- Link between the roll reducer and the wrist of a robot arm; 200 a year.
- Datum: centre of the roll reducer's output face; x ahead, y to the gear side.
- Roll reducer: face 330 mm, twelve M16 threads on a 160 mm circle, 12 mm dowel at radius 125. A cable tube's collar, 130 x 6 mm, sits in the middle. Old grease leaves the face by an 8 mm way at radius 148, 15 degrees below +y, and needs an outlet with a plug.
- Tilt reducer, axis along y at x = 893: body 255 mm, flange 295 mm that bears at y = 115, eighteen M10 on 276 mm, back at y = 150.
- Tilt motor at x = 578: face at y = 152, body toward -y, 130 mm square, pilot 110 mm, four M8 on 145 mm.
- Greased gears at y = 179 to 203: 205, 185 and 75 mm across, at x = 893, 703 and 578. The first one's shaft runs in a bearing of 52 x 15 mm from y = 154, with a 2 mm wave washer behind it; the second turns on a 20 mm pin, pressed in from y = 175 to 155; the third sits on the motor.
- Load: 4.9 kN up to 565 mm beyond the tilt axis, and a 123 kg wrist.
- Four cables run from the tube toward the wrist.

One piece has to hold a roll flange, a motor, three gear centres and a reducer in line. A sand casting in ductile iron with printed cores does that, and leaves the middle hollow for the cables.

The root is a cone, 460 mm across at the flange and about 250 mm across a quarter metre ahead, with a wall near 22 mm. Beyond x = 370 the -y side is cut away. The motor goes in there, and so does the wrench for the twelve M16 screws.

Those screws bear on a 50 mm thick ring that is faced from behind for hardened washers. At about 125 kN each, a 30 mm washer presses the iron with 270 MPa; a bare 24 mm head would reach 590.

A 22 mm wall separates the motor from the gears. The gear room follows the three gears in one outline, at least 6.5 mm clear of their tips, and ends in a flat rim for a cover. The tilt seats are cut from the finished roll flange, and the gear room's from them.

The part in build123d (millimetres):

```python
"""Forearm. The origin is the brief's datum, but x points back: ahead is -x, so the brief's x = 893 is -893 here.
The near side is -y, z is up; reducer 4 is the roll reducer, reducer 5 the tilt reducer."""

import math
from collections import namedtuple
from functools import cache
from types import SimpleNamespace as Sizes
from build123d import *

FOREARM = 1215
STOCK = 4  # on machined faces of castings
LEAD = 1
SLIP = 0.03
PITCH = {3: 0.5, 4: 0.7, 5: 0.8, 6: 1, 8: 1.25, 10: 1.5, 12: 1.75, 16: 2}
TAP_DRILL = {3: 2.5, 4: 3.3, 5: 4.2, 6: 5, 8: 6.8, 10: 8.5, 12: 10.2, 16: 14}
CLEAR = {3: 3.4, 4: 4.5, 5: 5.5, 6: 6.6, 8: 9, 10: 11, 12: 13.5, 16: 17.5}
GLAND_DEPTH = 1.6
GLAND_WIDTH = 2.8
BEARINGS = {"6203": (17, 40, 12), "6205": (25, 52, 15), "6206": (30, 62, 16), "6208": (40, 80, 18),
            "61824": (120, 150, 16), "C4024": (120, 180, 60), "32018": (90, 140, 32), "5012": (60, 95, 46), "5016": (80, 125, 60)}
WAVE = Sizes(free=2.8, fitted=2)  # behind one bearing of each motor and of each input shaft: it takes up 0.3 of scatter either way
Key = namedtuple("Key", "width height length sunk")  # DIN 6885 A
DOWEL = (12, 28)
SMALL = Sizes(name="Small", side=130, flange=14, pilot=110, pcd=145, m=8, mount=25, shaft=22, out=50, key=Key(6, 6, 32, 3.5), end_m=8, washer=(33, 4),
              front="6206", rear="6203", seal=(30, 47, 7), bore=112, flat=63, notch=(36, 59, 40, 50), grooves=(8, 22), tie=(55, 30), tie_m=5, tie_length=190,
              joint=158, length=200, room=100, stack=(40, 132), winding=15, rotor=66, core=36, hub=21, brake=(86, 28, 74))  # the end screw's 29 kN press the pinion on 230 mm2 of shoulder
PILOT_LENGTH = 6
ROLL_REDUCER = Sizes(name="Forearm", size="320C hollow", kg=80, ratio=35.6, rated=3130, tilt=20000, od=440, body=380, out=330, length=130, nose=14, flange=(62, 97), race=18, pinion=65, cranks=115, post=33,
                     case_pcd=410, case_m=12, case_angles=range(10, 360, 20), out_m=16, bolts=[(80, a) for a in range(15, 360, 30)], dowel=125, way=(148, 345), through=False, hollow=True)
TILT_REDUCER = Sizes(name="Tilt", size="380N", kg=44, ratio=105, rated=3700, tilt=7000, od=295, body=255, out=210, length=125, nose=28, flange=(65, 90), race=16, pinion=16.5, cranks=62, post=24,
                     case_pcd=276, case_m=10, case_angles=range(10, 360, 20), out_m=12, bolts=[(85, a) for a in range(10, 360, 20)], dowel=62, way=(96, 100), through=False, hollow=False)
GREASE_WAY, PLUG = 8, Sizes(m=12, large=18, pitch=1.5, head=17, length=10, sunk=1.5)
MODULE = 2.5
WRIST_PINION = 28
IDLER = 72
TILT_WHEEL = 80
IDLER_GAP = MODULE * (IDLER + TILT_WHEEL) / 2
TILT_GAP = IDLER_GAP + MODULE * (WRIST_PINION + IDLER) / 2
TUBE = Sizes(d=100, bore=90, flange=130, collar=6, length=277, o_ring=124, float=0.1)
WRIST_LOOP = Sizes(forearm=((386, -75), 27), wrist=((-44, 60), -25), between=(((196, -166), 0), ((69, -79), -61)))
COUPLING = Sizes(thick=5, reach=114, tab=(-56, 14), height=38, out=19, lanes=(-4, -34), posts=((38, 20), (38, -16)))
CLAMP_POST, LINER = 120, Sizes(radius=144, thick=2, scallop=(44, (-34, 138)))
ROLL_OUT = 322  # reducer 4's output face ahead of the elbow
CONE = [(230, -STOCK), (230, 10), (220, 16), (164, 102, 300), (121, 250, 300), (124, 330, 600), (141, 570, 400), (141, 730)]  # radius, distance
CONE_ROOM = [(178, 36, -12), (142, 96, -30), (99, 247, -30), (101, 330), (114, 560), (114, 665, -12)]
SCREW_RING, CONE_BORE = (198, 50), 120  # the back-faced ring on which the screws of reducer 4 bear
CONE_CLAMP = Sizes(at=305, floor=97, pad=128, length=30, width=40, foot=24)
BEAM_ROWS = [(250, 70, 70), (400, 148, 112), (505, 206, 126), (590, 210, 132), (705, 210, 136), (868, 210, 162)]  # distance, far side, half height
SCOOP = [(330, -156), (558, 0, 500), (708, 130, 60), (1100, 130)]
WRIST_END, WRIST_SKIRT, GEAR_FLOOR, GEAR_RIM = 165, 79, 174, 216
NAME_PAD, TOP_PADS, SCOOP_PAD = (238, 161, 190, 135), ((208, 146), (408, 138)), (77, 32, 64)  # the last: how far along the scoop's rim, and its size
SKIRT_PAD = Sizes(angle=41, y=105, size=(52, 36), height=5)
TILT_OUT = 25
TILT_MOTOR = 152
GEAR_ROOM = (50, 99, 110)
COVER_LAP = 22
TILT_NEAR = -5
X, Y, Z = Vector(1, 0, 0), Vector(0, 1, 0), Vector(0, 0, 1)
CUT = Mode.SUBTRACT
SIDE_VIEW = Plane.XZ  # x and z; its normal points to the near side
Seat = namedtuple("Seat", "name planes d depth core mouth", defaults=(0, 0))
Boss = namedtuple("Boss", "name planes d depth around")
Flat = namedtuple("Flat", "name planes length width depth core", defaults=(0,))
Holes = namedtuple("Holes", "name planes d depth tap thread pitch reamed", defaults=(0, 0, 0, False))
FLAT_CORNER, DRILL_POINT = 10, math.tan(math.radians(31))


def on(at, axis, across=None):
    """The plane through a point, square to an axis."""
    return Plane(at, x_dir=across or (Y if abs(Vector(axis).X) > 0.99 else X), z_dir=axis)


def turned_over(plane):
    return Plane(plane.origin, x_dir=plane.x_dir, z_dir=-plane.z_dir)


def within(frame, planes):
    """A plane, or several, of a piece that stands at frame."""
    return [within(frame, plane) for plane in planes] if isinstance(planes, list) else Plane(frame.location * planes.location)


def side_plane(at, heading, y):
    """Looks to the near side from a place (x, z), with its own x along a heading."""
    return on((at[0], y, at[1]), -Y, X.rotate(Axis.Y, -heading))


def polar(radius, angle):
    return radius * math.cos(math.radians(angle)), radius * math.sin(math.radians(angle))


def spots(plane, points):
    return [Plane(plane.from_local_coords((u, v, 0)), x_dir=plane.x_dir, z_dir=plane.z_dir) for u, v in points]


def ring(plane, pcd, angles):
    return spots(plane, [polar(pcd / 2, angle) for angle in angles])


def oblong(u0, u1, v0, v1, radius=0):
    return [(u0, v0, radius), (u1, v0, radius), (u1, v1, radius), (u0, v1, radius)]


def centred(length, width, radius=0):
    return oblong(-length / 2, length / 2, -width / 2, width / 2, radius)


def outline(points, plane=Plane.XY):
    """A sketch through corners (u, v) or (u, v, radius); a negative radius is a chamfer with legs of that length."""
    spots_, bends = [Vector(*p[:2]) for p in points], []
    for k, (here, point) in enumerate(zip(spots_, points)):
        back, ahead = (spots_[k - 1] - here).normalized(), (spots_[(k + 1) % len(points)] - here).normalized()
        radius, half = point[2] if len(point) > 2 else 0, math.radians(back.get_angle(ahead)) / 2
        leg = radius / math.tan(half) if radius > 0 else -radius
        crown = [here + (back + ahead).normalized() * (radius / math.sin(half) - radius)] if radius > 0 else []
        bends.append((here + back * leg, *crown, here + ahead * leg) if radius else (here,))
    edges = []
    for bend, following in zip(bends, bends[1:] + bends[:1]):
        edges += [(Edge.make_three_point_arc if len(bend) == 3 else Edge.make_line)(*bend)] if len(bend) > 1 else []
        edges += [Edge.make_line(bend[-1], following[0])] if (bend[-1] - following[0]).length > 1e-6 else []
    return Face(Wire(edges)).moved(plane.location)


def belt(circles, plane=Plane.XY):
    """A sketch drawn tight round a row of circles (u, radius) that lie on the u axis."""
    tops = []
    for (u0, r0), (u1, r1) in zip(circles, circles[1:]):
        lean = math.degrees(math.acos((r0 - r1) / (u1 - u0)))
        tops.append((Vector(u0, 0) + Vector(*polar(r0, lean)), Vector(u1, 0) + Vector(*polar(r1, lean))))
    under = lambda p: Vector(p.X, -p.Y)
    edges = [Edge.make_three_point_arc(under(tops[0][0]), (circles[0][0] - circles[0][1], 0), tops[0][0]),
             Edge.make_three_point_arc(tops[-1][1], (circles[-1][0] + circles[-1][1], 0), under(tops[-1][1]))]
    for flip in (lambda p: p, under):
        edges += [Edge.make_line(flip(a), flip(b)) for a, b in tops]
        edges += [Edge.make_tangent_arc(flip(b), flip(b - a), flip(c)) for (a, b), (c, _) in zip(tops, tops[1:])]
    return Face(Wire(edges)).moved(plane.location)


def eased(solid, edges, radius):
    """Rounds edges, or chamfers them if the radius is negative."""
    return solid.fillet(radius, edges) if radius > 0 else solid.chamfer(-radius, None, edges)


def slab(sketch, plane, start, end, edge=0, mode=Mode.ADD):
    """Extrudes corners, or a flat sketch, between two heights over a plane; edge eases both rims."""
    face = outline(sketch) if isinstance(sketch, list) else sketch
    solid = extrude(face, end - start, dir=Z, mode=Mode.PRIVATE).solid()
    if edge:
        solid = eased(solid, [e for e in solid.edges() if e.bounding_box().size.Z < 1e-3], edge)
    add(solid.moved(plane.offset(start).location), mode=mode)


def spun(profile, plane=Plane.XY, mode=Mode.ADD):
    """Revolves corners (radius, height) about a plane's normal."""
    add(revolve(outline(profile, Plane.XZ), Axis.Z, mode=Mode.PRIVATE).moved(plane.location), mode=mode)


def peg(plane, d, start, end, edge=0, mode=Mode.ADD):
    """A cylinder; edge chamfers both rims."""
    spun([(0, start), (d / 2, start, -edge), (d / 2, end, -edge), (0, end)], plane, mode)


def tapped(name, planes, m, thread=None):
    thread = thread or 2 * m
    return Holes(name, planes, TAP_DRILL[m], thread + 2.5 * PITCH[m], m, thread, PITCH[m])


def reamed(name, planes, d, depth):
    return Holes(name, planes, d, depth, reamed=True)


def witness(plane):
    """The dimple that a zero mark points to."""
    return Holes("Witness mark", [plane], 4, 1)


def passing(name, planes, m, wall):
    return Holes(name, planes, CLEAR[m], wall + 1)


def machine(features):
    """Cuts seats, flats and holes."""
    tools = []
    for f in features:
        if isinstance(f, Flat):
            tool = Solid.extrude(outline(centred(f.length, f.width, FLAT_CORNER)), Z * f.depth)
        else:
            r = f.d / 2
            if isinstance(f, Holes):
                wall = [(f.tap / 2, 0), (f.tap / 2, -f.thread), (r, -f.thread)] if f.tap else [(r, 0)]
                profile = [(0, 0), *wall, (r, -f.depth), (0, -f.depth - r * DRILL_POINT)]
            elif isinstance(f, Boss):
                profile = [(r, 0), (f.around / 2, 0), (f.around / 2, f.depth), (r - LEAD, f.depth), (r, f.depth - LEAD)]
            elif f.mouth:
                profile = [(0, 0), (r, 0), (r, f.mouth - LEAD), (r + LEAD, f.mouth), (0, f.mouth)]
            else:
                profile = [(0, 0), (r, 0), (r, f.depth), (0, f.depth)]
            tool = Solid.revolve(outline(profile, Plane.XZ), 360, Axis.Z)
        tools += [tool.moved(plane.location) for plane in f.planes]
    if tools:
        add(tools, mode=CUT, clean=False)


def facing(name, plane, d, core=0, depth=STOCK):
    return Seat(name, [plane], d, depth + 0.5, core)


def fit(name, mouth, d, depth, core=None):
    """A bore that fits, sunk from the plane of its mouth."""
    return Seat(name, [mouth.offset(-depth)], d, depth, d - 2 * STOCK if core is None else core, depth)


def gland(mouth, pilot):
    return Seat("O-ring gland", [mouth.offset(-GLAND_DEPTH)], pilot + 2 * GLAND_WIDTH, GLAND_DEPTH, pilot - 2 * STOCK)


def sealed_pilot(name, mouth, d, depth):
    return [gland(mouth, d), fit(name, mouth.offset(-GLAND_DEPTH), d, depth - GLAND_DEPTH)]


def motor_screws(plane, motor):
    return ring(plane, motor.pcd, range(45, 360, 90))


def motor_seat(plane, motor):
    """Face, pilot, O-ring gland and threads for a motor; the plane looks toward the motor."""
    return [Flat("Motor face", [plane], motor.side + 10, motor.side + 10, STOCK + 0.5, motor.pilot - 2 * STOCK), *sealed_pilot("Motor pilot", plane, motor.pilot, PILOT_LENGTH + 2),
            tapped("Motor screws", motor_screws(plane, motor), motor.m, motor.mount - motor.flange + 2 * PITCH[motor.m])]


def case_screws(plane, reducer):
    return ring(plane, reducer.case_pcd, reducer.case_angles)


def output_screws(plane, reducer):
    return spots(plane, [polar(*bolt) for bolt in reducer.bolts])


def dowel_hole(plane, reducer, depth=DOWEL[1] / 2 + 2):
    return reamed("Reducer dowel", spots(plane, [(reducer.dowel, 0)]), DOWEL[0], depth)


def outlet_port(face, reducer, depth, rim):
    """Where the old grease leaves a link: so deep under the reducer's output face, and so far from its axis."""
    out = face.from_local_coords((*polar(1, reducer.way[1]), 0)) - face.origin
    return on(face.offset(-depth).origin + out * rim, out, face.z_dir)


def grease_outlet(face, reducer, port, m=PLUG.m):
    mouth = spots(face, [polar(*reducer.way)])[0]
    reach = mouth.origin - port.origin
    return [Holes("Grease way", [mouth], GREASE_WAY, reach.dot(face.z_dir)),
            Holes("Grease outlet", [port], m - PLUG.pitch, -reach.dot(port.z_dir), m, PLUG.sunk + PLUG.length + 2 * PLUG.pitch, PLUG.pitch)]


def tube_seat(face, core=TUBE.bore):
    return fit("Tube collar seat", face, TUBE.flange, TUBE.collar, core)


def cross_section(x, y0, y1, z0, z1, below, above):
    """With the radii of its lower and its upper corners."""
    return outline([(y0, z0, below), (y1, z0, below), (y1, z1, above), (y0, z1, above)], on(X * x, X))


WRIST_AHEAD = FOREARM - ROLL_OUT
TILT_PLANE = on((-WRIST_AHEAD, TILT_OUT, 0), Y)  # reducer 5
MOTOR_5 = on((TILT_GAP - WRIST_AHEAD, TILT_MOTOR, 0), -Y, Z)
IDLER_PLANE = on((IDLER_GAP - WRIST_AHEAD, GEAR_FLOOR, 0), Y)
GEAR_RIM_PLANE = on((-WRIST_AHEAD, GEAR_RIM, 0), Y)
FOREARM_FLANGE = SCREW_RING[1]
CONE_CLAMP_FLOOR, CONE_CLAMP_HEAD = on((-CONE_CLAMP.at, 0, -CONE_CLAMP.floor), Z), on((-CONE_CLAMP.at, 0, -CONE_CLAMP.pad), -Z)
CLAMP_Y = TILT_NEAR - LINER.thick
FOREARM_CLAMP = within(Plane(-X * WRIST_AHEAD), side_plane(*WRIST_LOOP.forearm, CLAMP_Y))
POST_PADS = spots(FOREARM_CLAMP.offset(-COUPLING.thick - CLAMP_POST), COUPLING.posts)
SCOOP_WAY = Vector(SCOOP[0][0] - SCOOP[1][0], SCOOP[1][1] - SCOOP[0][1])
SCOOP_FACE = on((-SCOOP[0][0], SCOOP[0][1], 0), Z.cross(SCOOP_WAY), SCOOP_WAY)
FOREARM_OUTLET = outlet_port(on((0, 0, 0), X), ROLL_REDUCER, 21, CONE[0][0] - 5)
IDLER_PIN = Sizes(spigot=20, depth=20, collar=32)


def gear_room(margin=0):
    return belt([(u, r + margin) for u, r in zip((0, IDLER_GAP, TILT_GAP), GEAR_ROOM[::-1])])


def gear_cover_screws():
    path = gear_room(COVER_LAP / 2).outer_wire()
    return [tuple(path.position_at(k / 14))[:2] for k in range(14)]


@cache
def forearm_casting():
    ahead, end = on((0, 0, 0), -X), on(-X * WRIST_AHEAD, Y)
    middle, out, length, height = NAME_PAD
    with BuildPart() as part:
        spun([(0, CONE[0][1]), *CONE, (0, CONE[-1][1])], ahead)
        loft([outline([(-10, -half), (far, -half, 16), (far, half, 16), (-10, half)], on(-X * h, X)) for h, far, half in BEAM_ROWS], ruled=True)
        slab([*[(-p[0], *p[1:]) for p in SCOOP], (-SCOOP[-1][0], -300), (-SCOOP[0][0], -300)], Plane.XY, -200, 200, mode=CUT)
        peg(end, 2 * WRIST_END, WRIST_SKIRT, BEAM_ROWS[-1][1] + 1, 4)
        way = X.rotate(Axis.Y, -SKIRT_PAD.angle)
        slab(centred(*SKIRT_PAD.size, SKIRT_PAD.size[1] / 2 - 1), on(end.offset(SKIRT_PAD.y).origin + way * WRIST_END, way, Y.cross(way)), -10, SKIRT_PAD.height, 3)
        slab(gear_room(COVER_LAP), end, GEAR_RIM - 20, GEAR_RIM + STOCK)
        slab(oblong(-middle - length / 2, -middle + length / 2, -height / 2, height / 2, 62), SIDE_VIEW, 60, out, -4)
        for h, top in TOP_PADS:  # pads for the user's hose clamps
            slab(oblong(-h - 15, -h + 15, -55, 55, 14), Plane.XY, top - 30, top, 3)
        spun([(0, CONE_ROOM[0][1]), *CONE_ROOM, (0, CONE_ROOM[-1][1])], ahead, CUT)
        loft([cross_section(-h, 0, far - 26, 22 - half, half - 22, -9, -9) for h, far, half in BEAM_ROWS[:2] + [(485, 196, 122)]], ruled=True, mode=CUT)
        slab(oblong(-middle - length / 2 + 24, -middle + length / 2 - 24, 24 - height / 2, height / 2 - 24, 40), SIDE_VIEW, 40, out - 22, -5, mode=CUT)
        slab(oblong(-TILT_GAP + WRIST_AHEAD - 100, -TILT_GAP + WRIST_AHEAD + 90, -92, 92, 24), on((0, 0, 0), -Y, -X), -TILT_MOTOR + STOCK, 100, mode=CUT)
        slab(centred(*SCOOP_PAD[1:], SCOOP_PAD[1] / 2 - 1), spots(SCOOP_FACE, [(SCOOP_PAD[0], 0)])[0], -4, 5, 2)
        peg(ahead, SCREW_RING[0], 20, FOREARM_FLANGE + STOCK, 2)
        peg(ahead, CONE_BORE, -10, 60, mode=CUT)
        slab(centred(CONE_CLAMP.length + 6, CONE_CLAMP.foot + 6, 6), CONE_CLAMP_FLOOR, -14, 0)
        peg(CONE_CLAMP_HEAD, 30, -14, 0, 2)
        peg(FOREARM_OUTLET, 24, -26, 0)
        for plane in POST_PADS:
            peg(plane, 24, -56, 0, 2)
        slab(gear_room(), end, GEAR_FLOOR, GEAR_RIM + 10, mode=CUT)
        peg(IDLER_PLANE, 50, -5, STOCK)
        for plane in ring(end, 150, (90, 270)):  # grease ways from the gears to reducer 5
            peg(plane, 30, TILT_OUT + TILT_REDUCER.length, GEAR_FLOOR + 1, mode=CUT)
        seat, wall, room, pilot = TILT_OUT + TILT_REDUCER.flange[1], TILT_OUT + TILT_REDUCER.length + 4, TILT_REDUCER.od / 2 + 2 - STOCK, TILT_REDUCER.body / 2 - STOCK
        spun([(0, 60), (room, 60), (room, seat - STOCK), (pilot, seat - STOCK), (pilot, wall), (48, wall), (45, wall - 2), (22, wall - 2), (22, 200), (0, 200)], end, CUT)
        peg(MOTOR_5, SMALL.pilot - 2 * STOCK, -GEAR_FLOOR + TILT_MOTOR - 6, 10, mode=CUT)
    return part.part


def forearm_cuts():
    back, near = on((0, 0, 0), X), turned_over(TILT_PLANE)
    seat, wall, (_, race, width) = near.offset(-TILT_REDUCER.flange[1]), near.offset(-TILT_REDUCER.length - 4), BEARINGS["6205"]
    room, skirt = TILT_REDUCER.od + 4, TILT_OUT + TILT_REDUCER.flange[1] - WRIST_SKIRT
    return [Seat("Reducer 4 face", [back], ROLL_REDUCER.out, STOCK + 0.5, CONE_BORE, STOCK), tube_seat(back, CONE_BORE), dowel_hole(back, ROLL_REDUCER), *grease_outlet(back, ROLL_REDUCER, FOREARM_OUTLET),
            facing("Screw ring", on(-X * FOREARM_FLANGE, -X), SCREW_RING[0] + 4, CONE_BORE), passing("Reducer 4 screws", output_screws(back, ROLL_REDUCER), 16, FOREARM_FLANGE),
            Seat("Skirt", [seat.offset(STOCK)], room, skirt - STOCK + 0.5, room - 2 * STOCK), Seat("Reducer 5 seat", [seat], room, STOCK, TILT_REDUCER.body - 2 * STOCK),
            *sealed_pilot("Reducer 5 pilot", seat, TILT_REDUCER.body, TILT_REDUCER.length - TILT_REDUCER.flange[1] + 2),
            facing("Bearing boss", wall, 98, 44, 2), fit("Input bearing seat", wall, race + SLIP, width + WAVE.fitted, 44), tapped("Reducer 5 screws", case_screws(seat, TILT_REDUCER), 10),
            *motor_seat(MOTOR_5, SMALL), Flat("Cover face", spots(GEAR_RIM_PLANE, [(128, 0)]), 550, 290, STOCK + 0.5),
            facing("Idler boss", IDLER_PLANE.offset(1), 54, depth=STOCK - 1), fit("Idler pin bore", IDLER_PLANE.offset(1), IDLER_PIN.spigot, IDLER_PIN.depth + 2, 0),
            tapped("Cover screws", spots(GEAR_RIM_PLANE, gear_cover_screws()), 6), witness(on((-1, -CONE[0][0], 0), -Y)), witness(on((-WRIST_AHEAD, WRIST_SKIRT + 10, WRIST_END), Z)),
            tapped("Post threads", POST_PADS, 6, 14),
            passing("Clamp screw", [CONE_CLAMP_HEAD], 8, CONE_CLAMP.pad - CONE_CLAMP.floor),
            tapped("Hose clamp threads", [on((-h, y, top), Z) for h, top in TOP_PADS for y in (-38, 38)], 8, 12)]


with BuildPart() as part:
    add(forearm_casting())
    machine(forearm_cuts())

result = part.part
```
